The last joint but one of a palletising robot tilts the tool. This housing joins the tilt axis to the unit that turns the tool. Datum: the crossing of both axes; x runs to the tool, y along the tilt axis.

- Turning reducer: face at x = 125, spigot 146, twelve M8 on 168; its body reaches 30 behind the face and is full of oil, to be changed on site.
- Its motor: face at x = 76, body toward -x, 130 square, spigot 110, four M8 on 145. Its plug leaves along +y.
- Two trunnions: seats at y = ±80, pilot 76, eight M12 and a 10 mm dowel on 58. The one at +y has a 36 mm cable bore.
- The carrying fork: cheeks at y = ±98, with bosses 152 across that reach in to ±86.
- Scales: a 4 mm pin at x = 85, z = 49 reaches out to y = 96 and points at the tilt scale on the cheek at +y. Two M4 on the cup's underside, at x = 92 and 112, hold the pointer for the tool flange's scale.
- Load: 1,470 N, 500 mm from the tilt axis; drive peaks of 1,800 N m through the trunnion at -y.
- 400 a year.

The housing has to carry 735 N m between two trunnions, and the drive's peaks of 1,800 N m through one of them, in a gap of 196 mm, with a 130 mm motor inside. That leaves thin ears: from 68 to 84 mm off the middle, less a 4 mm pilot, so 12 mm of thread for each M12. Ductile iron holds such short threads; aluminium would need longer ones. It is sand cast with both axes in the parting and milled from four sides; the oil ports and the pointer's holes are drilled from three more.

The front is a round cup, 192 across, which clears the cheeks by 2 mm. Its 23 mm wall takes the reducer's M8 ring. The ears' machined faces run 2 mm from the fork's bosses, measured along y.

The wall between motor and reducer is 17 mm thick, so the motor's M8 holes, about 15 deep with their drill points, stay blind and no oil reaches them. Two M10 x 1 ports on opposite sides of the cup fill and drain the reducer. The ear at +y is bored 36 for the plug; the other has no middle bore.

The model, in build123d:

```python
"""Tilt housing."""

import math
from collections import namedtuple
from functools import cache
from build123d import *

LEAD_IN = 0.8
SLOT_REACH = 1  # of a slot, each way from its middle; this housing has none
PITCH = {3: 0.5, 4: 0.7, 5: 0.8, 6: 1, 8: 1.25, 10: 1.5, 12: 1.75, 16: 2}
DRILL_POINT, JIG_POINT = 140, 118
DRAIN_D = 10
DRAIN_PITCH = 1
DRAIN_LENGTH = 8
PIN_D, PIN_SUNK = 4, 7  # the pin that points at the tilt scale, and how deep it sits
Plug = namedtuple("Plug", "d height thread pitch")
MOTOR_PLUG = Plug(28, 16, 23, 1)
Motor = namedtuple("Motor", "square flat cap_flat length cap flange bolt_circle bolt spigot stator rotor shaft socket plug")
ROLL_MOTOR = Motor(130, 80, 76, 250, 52, 12, 145, 8, 110, 108, 62, 30, 150, MOTOR_PLUG)
TURN_MOTOR = ROLL_MOTOR._replace(length=160, cap_flat=64, socket=76)
MOTOR_CORNER = 25
Reducer = namedtuple("Reducer", "flange_d flange_h sunk body_d rear front output_d output_z bore case_bolts output_bolts ratio")
REDUCER_6 = Reducer(190, 37, 15, 146, 30, 39, 120, 45, 36, (168, 12, 8), (72, 8, 10), 105)
TILT_BEARING = (80, 110, 20)
TILT_BOSS_R = 76
EAR_R, EAR_IN, EAR_OUT = 62, 68, 84
INDEX_5_R, INDEX_5_ANGLE, INDEX_6_ANGLE, OIL_6_X, OIL_6_ANGLES = 98, 30, 240, 102, (120, 300)
INDEX_5_Y, INDEX_5_SEAT = 79, (10, 7)  # the spot face on which the tilt scale's pin stands
CUP_R, CUP_X, CUP_ROOM_R = 96, 47, 85
MOTOR_6_X, REDUCER_6_X = TURN_MOTOR.socket, 125  # the motor's plug lies on the tilt axis
TRUNNION_BORE = 36
TRUNNION_BOLT_CIRCLE = 58
TRUNNION_PILOT_D = 76
TRUNNION_PILOT = 4


def on_x(x, way, y=0, z=0):
    return Plane((x, y, z), x_dir=(0, 1, 0), z_dir=(way, 0, 0))


def on_y(y, way, x=0, z=0):
    return Plane((x, y, z), x_dir=(1, 0, 0), z_dir=(0, way, 0))


def polar(r, angle, about=(0, 0)):
    return about[0] + r * math.cos(math.radians(angle)), about[1] + r * math.sin(math.radians(angle))


def radial(r, angle, z=0, about=Plane.XY):
    """A face that looks outward from the normal of a plane; its y runs along that normal."""
    return Plane(about.location * Plane((*polar(r, angle), z), x_dir=(*polar(1, angle + 90), 0), z_dir=(*polar(1, angle), 0)).location)


def bolt_circle(d, count, start=None):
    start = 180 / count if start is None else start
    return [polar(d / 2, start + 360 * k / count) for k in range(count)]


def rounded(corners):
    """The circles that round a polygon's corners (x, y, radius), anticlockwise; hollow corners get a negative radius."""
    if sum(a[0] * b[1] - a[1] * b[0] for a, b in zip(corners, [*corners[1:], corners[0]])) < 0:
        corners = corners[::-1]
    circles = []
    for k, corner in enumerate(corners):
        here = Vector(corner[:2])
        come = (here - Vector(corners[k - 1][:2])).normalized()
        go = (Vector(corners[(k + 1) % len(corners)][:2]) - here).normalized()
        r = math.copysign(corner[2], come.cross(go).Z) if len(corner) > 2 else 0
        centre = here + Vector(-come.Y - go.Y, come.X + go.X) * (r / (1 + come.dot(go)))
        circles.append((centre.X, centre.Y, r))
    return circles


def outline(circles, grow=0.0):
    """The face inside a line that runs anticlockwise round circles (x, y, radius), tangent to each."""
    circles = [(Vector(x, y), r + grow) for x, y, r in circles]
    runs = []
    for (a, ra), (b, rb) in zip(circles, [*circles[1:], circles[0]]):
        way = (b - a).normalized().rotate(Axis.Z, math.degrees(math.asin((ra - rb) / (b - a).length)))
        out = Vector(way.Y, -way.X)
        runs.append((a + out * ra, b + out * rb, way))
    edges = []
    for (start, end, way), (onward, _, _) in zip(runs, [*runs[1:], runs[0]]):
        edges.append(Edge.make_line(start, end))
        if (onward - end).length > 1e-6:
            edges.append(Edge.make_tangent_arc(end, way, onward))
    return Face(Wire(edges))


def polygon(corners):
    return outline(rounded(corners))


def oblong(x0, x1, y0, y1, r=0):
    return rounded([(x0, y0, r), (x1, y0, r), (x1, y1, r), (x0, y1, r)])


def turned(profile, plane=Plane.XY, mode=Mode.ADD):
    """Revolves corners (radius, height, edge radius) about the plane's normal."""
    section = Plane(plane.origin, x_dir=plane.x_dir, z_dir=-plane.y_dir) * polygon(profile)
    revolve(section, Axis(plane.origin, plane.z_dir), mode=mode)


def ring(inner_d, outer_d, z0, z1, plane=Plane.XY, mode=Mode.ADD):
    turned([(inner_d / 2, z0), (outer_d / 2, z0), (outer_d / 2, z1), (inner_d / 2, z1)], plane, mode)


def prism(face, plane, z0, z1, mode=Mode.ADD):
    extrude(plane.offset(z0) * face, amount=z1 - z0, dir=plane.z_dir, mode=mode)


Holes = namedtuple("Holes", "face points d depth through pitch seat reamed point", defaults=(True, 0, None, False, DRILL_POINT))
Bore = namedtuple("Bore", "face d depth lead_in island", defaults=(LEAD_IN, 0))
Recess = namedtuple("Recess", "face width corner height")
Slot = namedtuple("Slot", "face width depth")  # along the face's x


def tapped(face, points, d, depth, through=False, seat=None):
    return Holes(face, points, d, depth, through, PITCH[d], seat)


def reamed(face, points, d, depth, through=False):
    return Holes(face, points, d, depth, through, reamed=True)


def drain_port(face):
    return Holes(face, [(0, 0)], DRAIN_D, DRAIN_LENGTH + 4, False, DRAIN_PITCH)


def oil_way(port, length):
    """The tap's drill goes on to the oil."""
    return Holes(port.face, port.points, DRAIN_D - DRAIN_PITCH, length, False, point=JIG_POINT)


def pin_hole(face, at=(0, 0), sunk=PIN_SUNK):
    return reamed(face, [at], PIN_D, sunk + 0.5)


def motor_bolts(motor):
    return bolt_circle(motor.bolt_circle, 4)


def motor_seat(face, motor, height):
    return Recess(face, motor.square + 3, MOTOR_CORNER + 1.5, height)


def drilled(holes):
    """Diameter and full depth of the drill that goes before a tap or reamer."""
    if holes.pitch:
        return round((holes.d - holes.pitch) * 20) / 20, holes.depth + (0 if holes.through else 3 * holes.pitch)
    if holes.reamed:
        return round((holes.d - 0.15) * 20) / 20, holes.depth + (0 if holes.through else 1)
    return holes.d, holes.depth


def point_length(d, angle=DRILL_POINT):
    return d / 2 / math.tan(math.radians(angle / 2))


def hole_shape(holes):
    d, depth = drilled(holes)
    wall = [(holes.d / 2, 0), (holes.d / 2, -depth)]
    if holes.pitch and not holes.through:
        wall[1:] = [(holes.d / 2, -holes.depth), (d / 2, -holes.depth), (d / 2, -depth)]
    mouth = [(0, holes.seat[1]), (holes.seat[0] / 2, holes.seat[1]), (holes.seat[0] / 2, 0)] if holes.seat else [(0, 0)]
    with BuildPart() as hole:
        turned([*mouth, *wall, (0, -depth - (0 if holes.through else point_length(d, holes.point)))])
    return hole.part


def slot_outline(slot):
    return outline([(x, 0, slot.width / 2) for x in (-SLOT_REACH, SLOT_REACH)])


def cut(*features):
    """Takes holes, bores, slots and recesses out of the piece that is being built."""
    for f in features:
        if isinstance(f, Holes):
            hole = hole_shape(f)
            add([f.face.location * Pos(*p) * hole for p in f.points], mode=Mode.SUBTRACT)
        elif isinstance(f, Bore):
            mouth = [(f.d / 2 + f.lead_in, 0), (f.d / 2, -f.lead_in)] if f.lead_in else [(f.d / 2, 0)]
            turned([(f.island / 2, 0), *mouth, (f.d / 2, -f.depth), (f.island / 2, -f.depth)], f.face, Mode.SUBTRACT)
        elif isinstance(f, Slot):
            prism(slot_outline(f), f.face, -f.depth, 0, Mode.SUBTRACT)
        else:
            half = f.width / 2
            prism(outline(oblong(-half, half, -half, half, f.corner)), f.face, 0, f.height, Mode.SUBTRACT)


MOTOR_6_FACE, REDUCER_6_FACE = on_x(MOTOR_6_X, -1), on_x(REDUCER_6_X, 1)
TRUNNION_BOLTS = bolt_circle(TRUNNION_BOLT_CIRCLE, 9, 0)[1:]  # the ninth place takes the dowel
TRUNNION_DOWEL, TRUNNION_DOWEL_D = [(TRUNNION_BOLT_CIRCLE / 2, 0)], 10
FLANGE_POINTER_BOLTS = [(0, 92), (0, 112)]
TILT_WALL_X = REDUCER_6_X - REDUCER_6.rear - 2


def ear_cuts(name, side):
    floor, wall = on_y(side * (EAR_OUT - TRUNNION_PILOT), side), EAR_OUT - TRUNNION_PILOT - EAR_IN
    return {
        f"{name}_pilot": Bore(on_y(side * EAR_OUT, side), TRUNNION_PILOT_D, TRUNNION_PILOT, 0.4),
        f"{name}_bolts": tapped(floor, TRUNNION_BOLTS, 12, wall, True),
        f"{name}_dowel": reamed(floor, TRUNNION_DOWEL, TRUNNION_DOWEL_D, 8),
    }


TILT_CUTS = dict(
    **ear_cuts("gear", -1),
    **ear_cuts("cable", 1),
    way=Bore(on_y(EAR_OUT - TRUNNION_PILOT, 1), TRUNNION_BORE, EAR_OUT - TRUNNION_PILOT - EAR_IN),
    seat_6=Bore(REDUCER_6_FACE, REDUCER_6.body_d, REDUCER_6_X - TILT_WALL_X),
    bolts_6=tapped(REDUCER_6_FACE, bolt_circle(*REDUCER_6.case_bolts[:2]), 8, 16),
    pilot_6=Bore(MOTOR_6_FACE, TURN_MOTOR.spigot, TILT_WALL_X - MOTOR_6_X, 1),
    face_6=motor_seat(MOTOR_6_FACE, TURN_MOTOR, 3),
    motor_6=tapped(MOTOR_6_FACE, motor_bolts(TURN_MOTOR), 8, 10),
    fill=drain_port(radial(CUP_R, OIL_6_ANGLES[0], OIL_6_X, Plane.YZ)),
    drain=drain_port(radial(CUP_R, OIL_6_ANGLES[1], OIL_6_X, Plane.YZ)),
    index_5=pin_hole(on_y(INDEX_5_Y, 1, *polar(INDEX_5_R, INDEX_5_ANGLE)))._replace(seat=INDEX_5_SEAT),
    pointer=tapped(radial(CUP_R, INDEX_6_ANGLE, about=Plane.YZ), FLANGE_POINTER_BOLTS, 4, 8),
)
TILT_CUTS.update({f"{port}_way": oil_way(TILT_CUTS[port], CUP_R - REDUCER_6.body_d / 2 + 1) for port in ("fill", "drain")})


@cache
def tilt_skin(stock=0):
    with BuildPart() as housing:
        turned([(0, CUP_X), (CUP_R, CUP_X, 8), (CUP_R, REDUCER_6_X + stock), (0, REDUCER_6_X + stock)], Plane.YZ)
        prism(outline([(0, 0, EAR_R), (CUP_X + 40, 0, 34)]), Plane.XZ, -EAR_OUT, EAR_OUT)
        for side in (1, -1):  # room for the fork's bosses
            turned([(0, EAR_OUT - 1), (30, EAR_OUT - 1), (TILT_BOSS_R + 4, EAR_OUT - 3, 4), (TILT_BOSS_R + 10, CUP_R + 5), (0, CUP_R + 5)], on_y(0, side), Mode.SUBTRACT)
        ring(0, TILT_BEARING[0] + 12, -EAR_OUT - stock, EAR_OUT + stock, Plane.XZ)
    return housing.part


@cache
def tilt_room():
    with BuildPart() as room:
        turned([(0, -100), (CUP_ROOM_R + 14, -100), (CUP_ROOM_R + 10, CUP_X - 14), (CUP_ROOM_R + 1, CUP_X), (CUP_ROOM_R, MOTOR_6_X - 3), (0, MOTOR_6_X - 3)], Plane.YZ)
        prism(outline(oblong(-EAR_IN, EAR_IN, -150, 150)), Plane.YZ, -150, 150, Mode.INTERSECT)
    return room.part


with BuildPart() as housing:
    add(tilt_skin())
    add(tilt_room(), mode=Mode.SUBTRACT)
    cut(*TILT_CUTS.values())

result = housing.part
```
